This is the first reduction after the motor in a toy crawler's axle. Take z = 0 at the gear's motor-side end.

An acetal motor pinion, 10 teeth, module 0.5, shifted +0.3, runs 11.25 mm from this gear's axis between z −0.1 and 4.4. It must be slowed 3.5:1. The next gear is acetal with 35 teeth, shifted −0.3, between z 5.2 and 8.2. It lies 11.75 mm from this axis and must be slowed a further 35:12. From z 0 to 5.2 that gear has a 4.4 mm hub, which has to be cleared.

The gear turns on a fixed 2 mm steel pin between walls at z −0.3 and 14.1. The motor can stall at 7.5 mN m. Greased, some dust. 120,000 a year.

The two ratios fix 35 teeth for the wheel and 12 for its pinion. Both neighbours are acetal, so this one is moulded in nylon and neither mesh runs like on like.

The wheel fills z 0 to 3, the pinion runs to 8.6, and a 4.4 mm hub carries on to 13.8 as a spacer, with 0.6 mm of total end play. Diameters only step down, so all the teeth draw one way out of the mould. The wheel's tip radius of 9.1 passes 0.45 mm from the next gear's hub.

The pinion is shifted +0.3, which keeps 12 teeth from being undercut. At stall it carries 7.5 × 3.5 × 0.9 / 3 = 7.9 N. With a form factor of 0.3, 7.9 / (3 × 0.5 × 0.3) gives 18 MPa. The bore narrows from 2.25 at its ends to 2.11 in the middle, so that both core pins release.

The part in CadQuery (millimetres):

```python
"""First gear."""

from math import acos, cos, degrees, pi, radians, sin, tan
import cadquery as cq

DRAFT = 1
FINE_DRAFT = 0.6  # ribs, bores and journals
MODULE, SHIFT, BACKLASH = 0.5, 0.3, 0.05  # pinions are shifted out and wheels in
WHEEL_TEETH = 35
STAGE_TEETH = 12
GEAR_L = 13.8
PIN_D = 2
FACE_W = 3
PINION_TOP = 8.6


def polar(r, angle):
    return r * cos(radians(angle)), r * sin(radians(angle))


def turned(*profile):
    """A revolve of (radius, height) corners about Z."""
    return cq.Workplane("XZ").polyline(profile).close().revolve(360, (0, 0), (0, 1))


def gear(teeth, shift, z0, z1):
    """Involute teeth of 20 degrees with one tooth on +x."""
    pitch, involute = MODULE * teeth / 2, lambda a: tan(a) - a
    base, tip, root = pitch * cos(radians(20)), pitch + MODULE * min(1 + shift, 0.15 * teeth), pitch - MODULE * (1.25 - shift)
    half = lambda r: degrees((pi / 2 + 2 * shift * tan(radians(20)) - BACKLASH / MODULE) / teeth + involute(radians(20)) - involute(acos(min(base / r, 1))))
    middle = (base + tip) / 2
    sketch = cq.Workplane("XY", origin=(0, 0, z0))
    for k in range(teeth):
        a = 360 * k / teeth
        foot = polar(root, a - half(root))
        sketch = sketch.lineTo(*foot) if k else sketch.moveTo(*foot)
        sketch = (
            sketch.lineTo(*polar(base, a - half(base)))
            .threePointArc(polar(middle, a - half(middle)), polar(tip, a - half(tip)))
            .lineTo(*polar(tip, a + half(tip)))
            .threePointArc(polar(middle, a + half(middle)), polar(base, a + half(base)))
            .lineTo(*polar(root, a + half(root)))
        )
    return sketch.close().extrude(z1 - z0)


# wheel, with a recess in its underside
rim = MODULE * WHEEL_TEETH / 2 - 2.2
wheel = gear(WHEEL_TEETH, -SHIFT, 0, FACE_W).cut(
    turned((3.4, 0), (rim, 0), (rim - 0.3, 1.2), (3.7, 1.2))
)

# pinion and spacer hub
pinion = gear(STAGE_TEETH, SHIFT, FACE_W, PINION_TOP)
hub_r = 4.4 / 2
hub_end_r = hub_r - (GEAR_L - PINION_TOP) * tan(radians(DRAFT))
hub = turned((0, PINION_TOP), (hub_r, PINION_TOP), (hub_end_r, GEAR_L), (0, GEAR_L))

# the bore is narrowest in the middle
bore_r = (PIN_D + 0.11) / 2
bore_end_r = bore_r + GEAR_L / 2 * tan(radians(FINE_DRAFT))
bore = turned((0, 0), (bore_end_r, 0), (bore_r, GEAR_L / 2), (bore_end_r, GEAR_L), (0, GEAR_L))

result = wheel.union(pinion).union(hub).cut(bore)
```
